The deck is the floor on which a round ward robot is built up, 20 times a year. From the robot's centre, with y to the rear, it lies on two 25 mm rails along y at x = ±108 and on cross tubes at y = ±115. M6 screws pass through it at (±108, ±115), (±108, ±161), (0, ±115), (0, ±194) and (0, 80). The plastic body's foot, a flat ring from radius 178 to 213, is clamped on top. Four M4 button heads, 7.6 across and 2.2 high, hang below that ring at radius 194, 17° to each side of front and rear. Two batteries, 116 N together, stand between the rails over a length of 181. Moving motor leads rise at both sides, where |x| exceeds 150 and y runs from −95 to 45. A steel ring of 320 inside radius surrounds it all.

The deck is a flat plate with holes, so it is laser-cut from 5052 aluminium sheet, which needs no paint indoors.

The batteries decide the thickness. Between the rails' inner edges they span 191 mm, so 116 × 191 / 8 = 2,770 N mm acts on a strip 181 mm wide. At 3 mm that is about 10 MPa, with a sag of 0.4 mm. The same 3 mm takes in the 2.2 mm button heads, which lie in four 8 mm holes, so the body's foot rests flat.

The disc has a radius of 212 mm. It backs the foot ring to about 1 mm from its edge and stays far inside the steel ring. A notch at each side, from x = 150 outward and 140 mm long, lets the motor leads rise, with corners of 10 mm radius. The thirteen M6 holes are 6.6 mm, to allow for a welded frame's scatter.

The part in OpenSCAD (millimetres):

```openscad
// Deck.

$fn = 96;

SIDES = [1, -1];
CLEAR_6 = 6.6;
RAIL_X = 108;
CROSS_Y = 115;
DECK_R = 212;
SHEET_T = 3;
NOTCH_X = 150;
NOTCH_R = 10;
ARCH_Y = [-95, 45];
DECK_SCREWS = [for (y = SIDES) [0, y * CROSS_Y]];
BATTERY_Y = 40;  // the batteries stand behind the axle, and balance the motors, screen and mast
RACK = [for (x = SIDES, y = SIDES) [x * RAIL_X, y * CROSS_Y]];
CLAMP = [0, BATTERY_Y + 40];
STRIP_R = 194;
BOLT_Y = 161;
KEEPER_ANGLE = 17;
KEEPER_SEAT_D = 8;
STRIP_BOLTS = [[RAIL_X, BOLT_Y], [0, STRIP_R], [-RAIL_X, BOLT_Y]];
STRIP_KEEPERS = [for (x = SIDES) STRIP_R * [x * sin(KEEPER_ANGLE), cos(KEEPER_ANGLE)]];
BOLTS = [for (end = SIDES, p = STRIP_BOLTS) end * p];
KEEPERS = [for (end = SIDES, p = STRIP_KEEPERS) end * p];

module rounded_rectangle(size, r) {
    offset(r = r)
        square([size[0] - 2 * r, size[1] - 2 * r], center = true);
}

module holes(d, places) {
    for (p = places)
        translate(p)
            circle(d = d);
}

module deck() {
    linear_extrude(height = SHEET_T)
        difference() {
            circle(r = DECK_R, $fn = 720);
            for (side = SIDES)
                translate([side * (NOTCH_X + DECK_R / 2), (ARCH_Y[0] + ARCH_Y[1]) / 2])
                    rounded_rectangle([DECK_R, ARCH_Y[1] - ARCH_Y[0]], NOTCH_R);
            holes(CLEAR_6, concat(BOLTS, DECK_SCREWS, RACK, [CLAMP]));
            holes(KEEPER_SEAT_D, KEEPERS);
        }
}

deck();
```
